A mechanic tightens this part by hand to clamp a movable jaw in an engine-timing tool, and slackens it half a turn to move the jaw. Its lower face presses on a loose steel washer, 12 mm across with a 5.3 mm bore. Measured down from that face, a captive M5 x 0.8 nut runs from 11.5 to 16.5 mm, and a sprocket that must not be touched begins at 18 mm. Normal torque is 1.5 N m, giving 1,300 N of pull, and twice that must do no damage. There is 22 mm of height above the washer, and a second one may stand 31 mm away, axis to axis. Hands and surroundings are oily, at up to 80 °C; the yearly need is 40,000.

The thread has to end between 16.5 and 18 mm below the face, which the usual 16 and 20 mm studs miss. So I mould PA6-GF30 over an M5x25 hexagon bolt and sink its head 7.5 mm, which leaves 17.5 mm projecting.

The hexagon keys the bolt. At 3 N m the mean pressure on its flats is about 54 MPa, and the 2,600 N pull puts 73 MPa under the head, both below the nylon's 110 MPa or so. At least 2.2 mm of plastic surrounds the head, and 4.5 mm covers it.

Five round lobes on a 25 mm circle give oily fingers a hold and leave 6 mm between neighbouring knobs. The hub, 11 mm across at its face and 6 mm high, lifts the grip off the washer. The whole is 15.5 mm high, with a slightly domed, closed top.

Each lobe is cored from below, 3.6 mm wide and 6.5 mm deep, to even out the walls. The mould parts at the grip's lower edge, with 2° of draft both ways.

The model, in FreeCAD:

```python
"""Knob."""

import math

import FreeCAD as App
import Part
from FreeCAD import Vector

EDGE_R = 0.5
THREAD = 5
HEX_AF = 8
STUD_L, HEAD_H = 25, 3.5
KNOB_H, KNOB_DRAFT = 15.5, 2
LOBES, LOBE_R, VALLEY_R = 5, 2.4, 5.5
STAR = [15.5, 7.7]  # radii of the star's points and valleys before they are rounded
DOME_D, CROWN, CROWN_EDGE_R = 26, 1.2, 4.5
HUB_D, HUB_H, HUB_R = 11, 6, 0.8
STUD_SUNK = 7.5
LOBE_CORE_D, LOBE_CORE_AT, LOBE_CORE_DEPTH = 3.6, 8.6, 6.5

Z = Vector(0, 0, 1)
draft = math.tan(math.radians(KNOB_DRAFT))


def polar(r, angle, z=0):
    return Vector(r * math.cos(angle), r * math.sin(angle), z)


def make_stud():
    corners = [polar(HEX_AF / 2 / math.cos(math.pi / 6), k * math.pi / 3) for k in range(6)]
    head = Part.Face(Part.makePolygon(corners + corners[:1])).extrude(Z * HEAD_H)
    shank = Part.makeCylinder(THREAD / 2, STUD_L, Vector(0, 0, -STUD_L))
    return head.fuse(shank)


def make_star(inset, z):
    """Outline of the rounded star, moved inwards by inset."""
    point, valley = STAR
    step = math.pi / LOBES
    # direction in which the flank beside a point faces
    normal = math.atan2(point - valley * math.cos(step), valley * math.sin(step))
    lobe_at = point - LOBE_R / math.cos(normal)
    valley_at = valley + VALLEY_R / math.cos(normal - step)
    arcs = []
    for k in range(LOBES):
        a = 2 * k * step
        centre = polar(lobe_at, a, z)
        arcs.append([centre + polar(LOBE_R - inset, t) for t in (a - normal, a, a + normal)])
        centre = polar(valley_at, a + step, z)
        arcs.append(
            [
                centre - polar(VALLEY_R + inset, t)
                for t in (a + normal, a + step, a + 2 * step - normal)
            ]
        )
    edges = []
    for arc, following in zip(arcs, arcs[1:] + arcs[:1]):
        edges.append(Part.Arc(*arc).toShape())
        edges.append(Part.makeLine(arc[2], following[0]))
    return Part.Wire(edges)


knob = Part.makeLoft(
    [make_star(0, HUB_H), make_star(KNOB_H * draft, HUB_H + KNOB_H)], True, True
)

# Domed top that rolls off over the lobes
crown_r = ((DOME_D / 2) ** 2 + CROWN**2) / (2 * CROWN)
edge_x = DOME_D / 2 - CROWN_EDGE_R
edge_rise = math.sqrt((crown_r - CROWN_EDGE_R) ** 2 - edge_x**2)
crown_z = KNOB_H - crown_r  # centre of the crown's arc
reach = crown_r / (crown_r - CROWN_EDGE_R)
slope = math.atan2(edge_rise, edge_x)

top = Vector(0, 0, KNOB_H)
rim = Vector(edge_x * reach, 0, crown_z + edge_rise * reach)
rim_foot = Vector(rim.x, 0, 0)
side = Vector(DOME_D / 2, 0, crown_z + edge_rise)
side_foot = Vector(DOME_D / 2, 0, 0)

mid = (slope + math.pi / 2) / 2
crown_mid = Vector(crown_r * math.cos(mid), 0, crown_z + crown_r * math.sin(mid))
crown_arc = Part.Arc(top, crown_mid, rim).toShape()
crown_lines = Part.makePolygon([rim, rim_foot, Vector(0, 0, 0), top])
crown = Part.Face(Part.Wire([crown_arc] + crown_lines.Edges)).revolve(Vector(0, 0, 0), Z, 360)

roll_mid = Vector(
    edge_x + CROWN_EDGE_R * math.cos(slope / 2),
    0,
    side.z + CROWN_EDGE_R * math.sin(slope / 2),
)
roll_arc = Part.Arc(rim, roll_mid, side).toShape()
roll_lines = Part.makePolygon([side, side_foot, rim_foot, rim])
roll = Part.Face(Part.Wire([roll_arc] + roll_lines.Edges)).revolve(Vector(0, 0, 0), Z, 360)
roll.rotate(Vector(0, 0, 0), Z, 180)  # its seam lies in a valley, clear of the lobes

knob = knob.common(crown.fuse(roll))
knob = knob.makeFillet(
    EDGE_R,
    [
        e
        for e in knob.Edges
        if not e.Degenerated
        and isinstance(e.Curve, Part.BSplineCurve)
        and e.BoundBox.ZMin > KNOB_H / 2
    ],
)

hub = Part.makeCone(HUB_D / 2, HUB_D / 2 + HUB_H * draft, HUB_H)
knob = knob.fuse(hub)
knob = knob.makeFillet(
    HUB_R,
    [
        e
        for e in knob.Edges
        if not e.Degenerated
        and isinstance(e.Curve, Part.Circle)
        and e.Curve.Center.isEqual(Vector(0, 0, HUB_H), 1e-4)
    ],
)

# The lobes are cored from below
cores = [
    Part.makeCone(
        LOBE_CORE_D / 2,
        LOBE_CORE_D / 2 - LOBE_CORE_DEPTH * draft,
        LOBE_CORE_DEPTH,
        polar(LOBE_CORE_AT, 2 * k * math.pi / LOBES, HUB_H),
    )
    for k in range(LOBES)
]
knob = knob.cut(cores)

# Moulded over the bolt's head
knob = knob.cut(make_stud().translated(Vector(0, 0, STUD_SUNK)))

result = knob
Part.show(result)
```
